- Leads 1,250 A from a breaker pole's flexible link to the panel's busbar; 25 kA for 4 s in a fault. It is cast into the pole's epoxy body.
- Datum: the pole's upright axis, and the terminal's own level axis.
- Busbar: 60 mm wide, held by one M16 bolt on the axis. Joint face 110 mm out.
- Epoxy nose: ends 109 mm out, where it is 69 mm across.
- Flexible link: its palm, 44 mm wide, lies against the terminal from below, 11 mm under the axis, and ends 53 mm out. Two M8 screws, 44 mm out and 13 mm to each side, enter by 18 mm.
- The link's moving end reaches 27 mm out at the terminal's height, and needs resin between.
- Indoors, -15 to +40 °C.
- 3,600 a year.

Copper ETP carries the current, and nearly every surface is round, so the terminal is turned from bar. Only the link's seat is milled. It is silvered all over for the two bolted joints.

The busbar end is 60 mm across, as wide as the bar, and leaves 4.5 mm of resin around it. It stands 1 mm out of the nose, so the M16 bolt clamps copper and never the epoxy. Its thread is 30 mm deep, since copper is soft.

Behind the face the body narrows to 50 mm and widens to 56 mm again. Resin fills this neck and locks the terminal lengthwise.

The inner end starts 35 mm out, 8 mm clear of the moving link. Cut flat 11 mm under the axis, the 50 mm round gives a seat 45 mm wide for the 44 mm palm. The M8 threads are 21 mm deep, 3 mm more than the screws need. The smallest section is there: 1,513 - 390 = 1,123 mm², or 1.1 A/mm².

CAD program (OpenSCAD, mm):

```openscad
// Lower terminal. Drawn smooth; it is to be knurled where the resin grips it, against the busbar bolt's torque.

$fn = 96;
eps = 0.01;

LOWER_Z = 167;
TERMINAL_X = 110;
TERMINAL_D = 60;
TERMINAL_THREAD = 16;
TERMINAL_THREAD_L = 30;
LOWER_PAD = LOWER_Z - 11;
LOWER_TERMINAL_X = 35;
LOWER_SEAT_X = 61;
PALM_BOLTS = [[44, -13], [44, 13]];
PALM_THREAD_L = 21;

pad = LOWER_PAD - LOWER_Z;

// Lays a piece turned about z along x.
module along_x() {
    rotate([90, 0, 90]) children();
}

module lower_terminal_section(edge) {
    polygon([
        [0, LOWER_TERMINAL_X],
        [25 - edge, LOWER_TERMINAL_X],
        [25, LOWER_TERMINAL_X + edge],
        [25, LOWER_TERMINAL_X + 15],
        [28, LOWER_TERMINAL_X + 15],
        [28, TERMINAL_X - 24],
        [25, TERMINAL_X - 24],
        [25, TERMINAL_X - 12],
        [TERMINAL_D / 2, TERMINAL_X - 12],
        [TERMINAL_D / 2, TERMINAL_X - edge],
        [TERMINAL_D / 2 - edge, TERMINAL_X],
        [0, TERMINAL_X]
    ]);
}

module terminal_hole() {
    translate([0, 0, TERMINAL_X - TERMINAL_THREAD_L - 6])
        cylinder(d = 14, h = 6 + eps);
    translate([0, 0, TERMINAL_X - TERMINAL_THREAD_L])
        cylinder(d = TERMINAL_THREAD, h = TERMINAL_THREAD_L + eps);
}

module rounds(diameter, depth) {
    for (place = PALM_BOLTS)
        translate([place[0], place[1], pad - eps])
            cylinder(d = diameter, h = depth + eps);
}

difference() {
    along_x() rotate_extrude() lower_terminal_section(1);
    along_x() terminal_hole();

    // seat of the laminated link
    translate([LOWER_TERMINAL_X - eps, -30, pad - 20])
        cube([LOWER_SEAT_X - LOWER_TERMINAL_X + eps, 60, 20]);

    rounds(8, PALM_THREAD_L);
    rounds(6.8, PALM_THREAD_L + 4);
}
```
